On the right of a toy robot's head, a raised collar needs a cover that looks like an ear; a wall behind it already shuts in the cells. Take the collar's rim and axis as datum. The collar is 25 mm across, with a tab behind that reaches 17.9 mm from the axis and is 17.2 mm high. Its recess follows the same outline 1.4 mm further in, is cut flat 10.3 mm ahead of the axis, and is 1.4 mm deep. In the recess floor, 8.9 mm below the axis, is a blind 2.4 mm hole about 5.6 mm deep. The cover carries no load but must stay on when the head is gripped and turned, and no screw may show. Quantity: 60,000 a year.

With no load, this is a press-on trim piece in ABS. A 27 mm disc covers the 25 mm collar with 1 mm to spare all round, and a 2.2 mm thick tab covers the extension behind. The disc is about 5 mm high, with a shallow ring groove as decoration.

A low spigot enters the recess with 0.15 mm of room at its sides and stops 0.25 mm above the floor, so the cover seats on the rim. Its shape keeps the ear from turning, which leaves the peg only the job of holding on. That peg is 2.4 mm with crush ribs that grip for about 3 mm.

The back is hollowed to avoid sink marks on the visible face. A 2.8 mm deep hollow that ended 8.2 mm from the axis would leave a solid ring up to about 5.7 mm thick beside a face of about 2 mm, and that ring would sink. So the hollow reaches 11.9 mm from the axis, inside and outside the spigot. This leaves a 1.6 mm rim, of which 0.6 mm bears on the round of the collar, and 1.2 mm of face under the ring groove. The spigot stands in the hollow as a 0.9 mm wall, with a 5 mm gap at the peg, which it would otherwise touch. A solid 3.6 mm boss under the peg would sink too, so the peg is itself a cross of two ribs from the face to its tip, 0.8 mm thick at the face and slightly thinner at the tip. In the hole it measures 2.49 mm over the ribs' ends, which are narrowed to about 0.4 mm so that they crush and don't split the boss round the hole; a round peg on thinner ribs would overhang them and lock in the mould. Spigot, peg and hollow all draw straight back, so the mould has two plates and no side cores.

CAD program (OpenSCAD, mm):

```openscad
// Ear.

$fn = 180;

WALL = 1.6;
DRAFT = 0.7;
LEAST_DRAFT = 0.5;
GRIP = 2.5;  // pegs and sockets are straight for this length, then taper by this angle
LEAD = 3;
FIRM = 0.09;
CAP_PEG = [2.4, 8];
EAR_D = 27;
EAR_SEAT = 29;
EAR_HOLLOW = 2.8;  // depth of the hollow behind the face, from the seat
EAR_PEG = 8.9;
COLLAR_FLAT = -10.3;
BULKHEAD = 27.6;

seat = BULKHEAD + 0.25 - EAR_SEAT;
eps = 0.01;

function unit(v) = v / norm(v);

// The arc that rounds corner p of a counterclockwise outline
function rounded(before, p, after, r, steps = 24) =
    let (
        a = unit(before - p),
        b = unit(after - p),
        half = acos(a * b) / 2,
        centre = p + unit(a + b) * r / sin(half),
        start = atan2(a[0], -a[1]),
        end = atan2(-b[0], b[1])
    )
    [for (i = [0:steps])
        let (t = start + (end - start) * i / steps)
        centre + r * [cos(t), sin(t)]];

module rectangle(x0, x1, y0, y1) {
    translate([x0, y0]) square([x1 - x0, y1 - y0]);
}

// A convex outline, true to size at z0, drawn to z1 with draft
module prism(z0, z1, draft = DRAFT) {
    up = z1 > z0;
    hull() {
        translate([0, 0, up ? z0 : z0 - eps])
            linear_extrude(eps) children();
        translate([0, 0, up ? z1 - eps : z1])
            linear_extrude(eps)
                offset(delta = -abs(z1 - z0) * tan(draft)) children();
    }
}

// Round in front with a flat, and a tab behind that covers the end of the battery holder
module spigot(grow, z0, z1, draft = DRAFT) {
    prism(z0, z1, draft)
        intersection() {
            circle(d = 25 + 2 * grow);
            rectangle(COLLAR_FLAT - 1.35 - grow, 30, -20, 20);
        }
    prism(z0, z1, draft)
        polygon([
            [0, -8.6 - grow], [17.9 + grow, -8.6 - grow], [18 + grow, 0],
            [17.9 + grow, 8.6 + grow], [0, 8.6 + grow]
        ]);
}

module hollow(z0, z1) {
    prism(z0, z1) circle(d = EAR_D - 2 * WALL);
}

// A peg for a socket of d: a cross of two ribs, thin enough not to sink the face at root.
// From z0 on, their narrowed ends are crush ribs, which grip without splitting the boss.
module crossed_peg(d, root, z0, z1, free = 0) {
    r = (d + FIRM) / 2;
    knee = z0 - free - GRIP;
    tip = r - (knee - z1) * tan(LEAD);
    lead = 0.2;
    intersection() {
        rotate_extrude()
            polygon([
                [0, z1], [tip - lead, z1], [tip + lead * tan(LEAD), z1 + lead],
                [r, knee], [r, z0], [d, z0], [d, root], [0, root]
            ]);
        union()
            for (angle = [0, 90])
                prism(root, z1, LEAST_DRAFT)
                    intersection() {
                        rotate(angle) square([2 * d, 0.8], center = true);
                        circle(0.63 * d, $fn = 4);
                    }
    }
}

// Drawn outward along +Z from its seat on the collar. The spigot is a thin wall that stands in the hollow.
module ear(depth) {
    difference() {
        union() {
            rotate_extrude()
                polygon(concat(
                    [[0, 0], [EAR_D / 2, 0]],
                    rounded([EAR_D / 2, 0], [EAR_D / 2 - 0.1, 4], [11, 4.4], 1.2),
                    [[11, 4.4], [10.8, 4], [10.2, 4], [10, 4.6], [0, 5]]
                ));
            prism(0, 2.2)
                offset(r = 1) offset(delta = -1) rectangle(0, 18.5, -8.8, 8.8);
            spigot(-1.55, eps, depth, 1);
        }
        // The hollow outside the spigot, then inside it, where it stays shallow under the thin tab
        difference() {
            hollow(-eps, EAR_HOLLOW);
            spigot(-1.55, -2 * eps, EAR_HOLLOW + eps, -DRAFT);
        }
        intersection() {
            spigot(-2.45, depth - eps, EAR_HOLLOW);
            union() {
                hollow(0, EAR_HOLLOW + 1);
                translate([-20, -20, depth - 1]) cube([40, 40, 0.7 - depth + 1]);
            }
        }
    }
}

// Only trim: the bulkhead behind it shuts the cells in. X points to the back of the head and Y down.
difference() {
    ear(seat);
    // a gap in the spigot, which would touch the peg
    prism(seat - eps, EAR_HOLLOW) rectangle(-2.5, 2.5, EAR_PEG, 11.3);
}
translate([0, EAR_PEG, 0])
    crossed_peg(CAP_PEG[0], EAR_HOLLOW + 0.2, seat, 23.6 - EAR_SEAT, 1);
```
